- A 2.2 kg walking robot drops onto its knees several times a day, on hard floors. This pad takes the blow in front of each knee.
- Datum: centre of the knee frame's front face, which is flat metal, 52 wide and 32 high, with bends of small radius at both sides out to 58 overall. x across, z up, in mm.
- Four countersunk screws lie flush in that face, at x ±10, z ±12.8. The workshop must get at them.
- Below the frame, the shank's front edge comes to 1.5 behind the face.
- Room: x ±35, where the other leg begins.
- Quantity: 200 a year, with little money for tools.

I want a soft block that comes off for the screws, so it is moulded foam with a flat back, held by adhesive tape that can be peeled.

It is 57 mm wide, nearly the frame's full width. In the middle it is 45 mm high, so it overlaps the 32 mm frame above and below and covers most of its hard edges. Its back is flat, so the shank stays 1.5 mm clear behind the overlap.

The foam is 9.5 mm thick in the middle, where the knee lands, and falls off by 5 mm toward the sides. Top and bottom edges are arcs, and the front edge is rounded by 1.5 mm so that it doesn't catch and peel.

All the sides taper toward the front. The pad draws out of a simple open mould, which suits the small tool budget.

The model, in FreeCAD:

```python
"""Knee pad. Its origin is the middle of its flat back, and sits 2.5 below the centre of the knee frame's front face; the pad stands out toward -y."""

import math
import FreeCAD as App
import Part
from FreeCAD import Vector

PAD_HALF = 28.5
PAD_SIDE = 17
PAD_MIDDLE = 22.5
PAD_T = 9.5
PAD_FALL = 5

SIDES = (1, -1)


def arc(a, b, c):
    return Part.Arc(a, b, c).toShape()


def outline(y, half, side, middle, r):
    """Closed rim at y: straight sides, arched top and bottom, corners rounded by r."""
    rise = middle - side
    radius = (half ** 2 + rise ** 2) / (2 * rise)
    centre = middle - radius
    # centre of the corner's round, and the angle at which it meets the arch
    cx = half - r
    cz = centre + math.sqrt((radius - r) ** 2 - cx ** 2)
    angle = math.atan2(cz - centre, cx)
    mx, mz = cx + r * math.cos(angle / 2), cz + r * math.sin(angle / 2)
    ax, az = cx + r * math.cos(angle), cz + r * math.sin(angle)
    edges = []
    for s in SIDES:
        low, high = Vector(s * half, y, -s * cz), Vector(s * half, y, s * cz)
        start, end = Vector(s * ax, y, s * az), Vector(-s * ax, y, s * az)
        edges += [
            Part.LineSegment(low, high).toShape(),
            arc(high, Vector(s * mx, y, s * mz), start),
            arc(start, Vector(0, y, s * middle), end),
            arc(end, Vector(-s * mx, y, s * mz), Vector(-s * half, y, s * cz)),
        ]
    return Part.Wire(edges)


def bulge(rows, half, fall):
    """All that lies behind a front which stands thickness before y = 0 in the middle, and fall less at half the width; rows: (z, thickness)."""
    reach = half + 8
    drop = fall * (reach / half) ** 2
    sections = []
    for z, thick in rows:
        left, right = Vector(-reach, drop - thick, z), Vector(reach, drop - thick, z)
        back = [right, Vector(reach, 9, z), Vector(-reach, 9, z), left]
        sections.append(Part.Wire([arc(left, Vector(0, -thick, z), right), *Part.makePolygon(back).Edges]))
    return Part.makeLoft(sections, True, False, False, 8)


def make_knee_pad():
    rims = []
    for y, less in ((0, 0), (-PAD_T - 0.5, 1)):
        half, side, middle = PAD_HALF - 2 * less, PAD_SIDE - less, PAD_MIDDLE - 4.5 * less
        rims.append(outline(y, half, side, middle, 2.5))
    pad = Part.makeLoft(rims, True, True)
    pad = pad.common(bulge([(-24, PAD_T - 2.5), (0, PAD_T), (24, PAD_T - 2.5)], PAD_HALF, PAD_FALL)).Solids[0]
    front = min(pad.Faces, key=lambda f: f.CenterOfMass.y)
    return pad.makeFillet(1.5, front.Edges)


result = make_knee_pad()
Part.show(result)
```
